A module slides past a divider plate in a shielded port. This piece must ground the module's shell to the plate near the mouth. Take the datum at the plate's port-side surface and its front face.

- Plate 0.25 mm thick and 18.69 mm wide; its front edge turns 90° away from the port, with an outside radius of 0.5 mm.
- Air holes in the front face begin 0.95 mm from the port-side surface and must stay open.
- Module 18.35 mm wide; it enters from the front and runs anywhere from touching the plate to 0.4 mm off it.
- Contact at several points across the width, without catching the module's edge.
- 100 insertions, −40 to 85 °C.
- Permanent, conductive attachment to the plate.
- Two in each receptacle: 400,000 a year.

Contact must hold at a gap of 0.4 mm, yet the spring must fold almost flat when the module touches the plate. Thin foil does both: stainless 304, full-hard, 0.05 thick, formed in a progressive die.

Six fingers, each 2.6 wide, bow about 0.47 over the plate, so they still touch at the widest gap. They are rooted at the front and their free tips point rearward, so an entering module meets a slope and not an edge.

The slits start 1.5 behind the front. The land ahead of them stays whole and flat for laser spot welds to the plate.

The foil follows the plate's bend and runs 0.75 down the front face. This keeps the foil's front edge out of the module's path and ends 0.2 before the air holes.

CAD program (CadQuery, mm):

```python
"""Separator EMI spring.

The separator is the divider plate. Its front face lies at x = 0 and the middle of its thickness at z = 0, so its port-side surface is at z = 0.125. x runs rearward, z into the port.
"""

import math

import cadquery as cq

T, BEND_R = 0.25, 0.25
FOIL, FOLD_R, SLIT, SLIT_X = 0.05, 0.1, 0.3, 1.5
FINGER_ROOT, FINGER_ROOT_R, FINGER_R = 1.9, 1, 3.5
OUTER_TIP, OUTER_RISE = 7.2, 1.5  # to the corner that the bow rounds off; for outer fingers, which this spring doesn't have
INNER_TIP, INNER_RISE = 8.5, 0.45
SKIRT = 0.75  # of the separator's springs, down its face
FINGERS, FINGER_PITCH = 6, 2.9
FROM_X = (False, True, True)


def strip(points, t, radii):
    """Section of a strip in the x, z plane, t thick, along a middle line; radii: inside, one for each bend."""
    points = [cq.Vector(*p) for p in points]
    ways = [(b - a).normalized() for a, b in zip(points, points[1:])]
    across = [cq.Vector(-w.y, w.x) * (t / 2) for w in ways]

    def bends(side):
        """Start, middle and end of each bend's arc, on the left (1) or the right (-1) of the middle line."""
        arcs = []
        for i, radius in enumerate(radii):
            corner, r = points[i + 1], radius + t / 2
            turn = math.copysign(1, ways[i].cross(ways[i + 1]).z)
            setback = r * math.tan(ways[i].getAngle(ways[i + 1]) / 2)
            start, end = corner - ways[i] * setback, corner + ways[i + 1] * setback
            center = start + across[i] * (turn * r / (t / 2))
            middle = center + (corner - center).normalized() * (r - turn * side * t / 2)
            arcs.append((start + across[i] * side, middle, end + across[i + 1] * side))
        return arcs

    first, last = points[0] + across[0], points[-1] + across[-1]
    section = cq.Workplane("XZ").moveTo(first.x, first.y)
    for start, middle, end in bends(1):
        section = section.lineTo(start.x, start.y).threePointArc(middle.toTuple()[:2], end.toTuple()[:2])
    section = section.lineTo(last.x, last.y)
    last = points[-1] - across[-1]
    section = section.lineTo(last.x, last.y)
    for start, middle, end in reversed(bends(-1)):
        section = section.lineTo(end.x, end.y).threePointArc(middle.toTuple()[:2], start.toTuple()[:2])
    first = points[0] - across[0]
    return section.lineTo(first.x, first.y).close()


def finger(start, side, tip, rise):
    """Middle line of a land and a bowed finger, on one side of a wall that lies in the x, y plane."""
    z = side * (T + FOIL) / 2
    return [(start, z), (FINGER_ROOT, z), ((FINGER_ROOT + tip) / 2, z + side * rise), (tip, z)]


def emi_spring(width, slits, wraps=True):
    """Fingers that bow toward z. It wraps a wall's front edge and has fingers inside the port too, or follows the separator's bend."""
    fold, radii = -FOLD_R - FOIL / 2, (FINGER_ROOT_R, FINGER_R)
    if wraps:
        middle = finger(fold, -1, INNER_TIP, INNER_RISE)[::-1] + finger(fold, 1, OUTER_TIP, OUTER_RISE)
        section = strip(middle, FOIL, (*radii[::-1], FOLD_R, FOLD_R, *radii))
    else:
        middle = [(-FOIL / 2, T / 2 - SKIRT), *finger(-FOIL / 2, 1, INNER_TIP, INNER_RISE)]
        section = strip(middle, FOIL, (T + BEND_R, *radii))
    gaps = (
        cq.Workplane("XY")
        .pushPoints([(SLIT_X, y) for y in slits])
        .box(INNER_TIP, SLIT, 4 * OUTER_RISE, centered=FROM_X)
    )
    return section.extrude(width / 2, both=True).cut(gaps)


wraps = False

result = emi_spring(FINGERS * FINGER_PITCH - SLIT, [(i - FINGERS / 2) * FINGER_PITCH for i in range(1, FINGERS)], wraps)
```
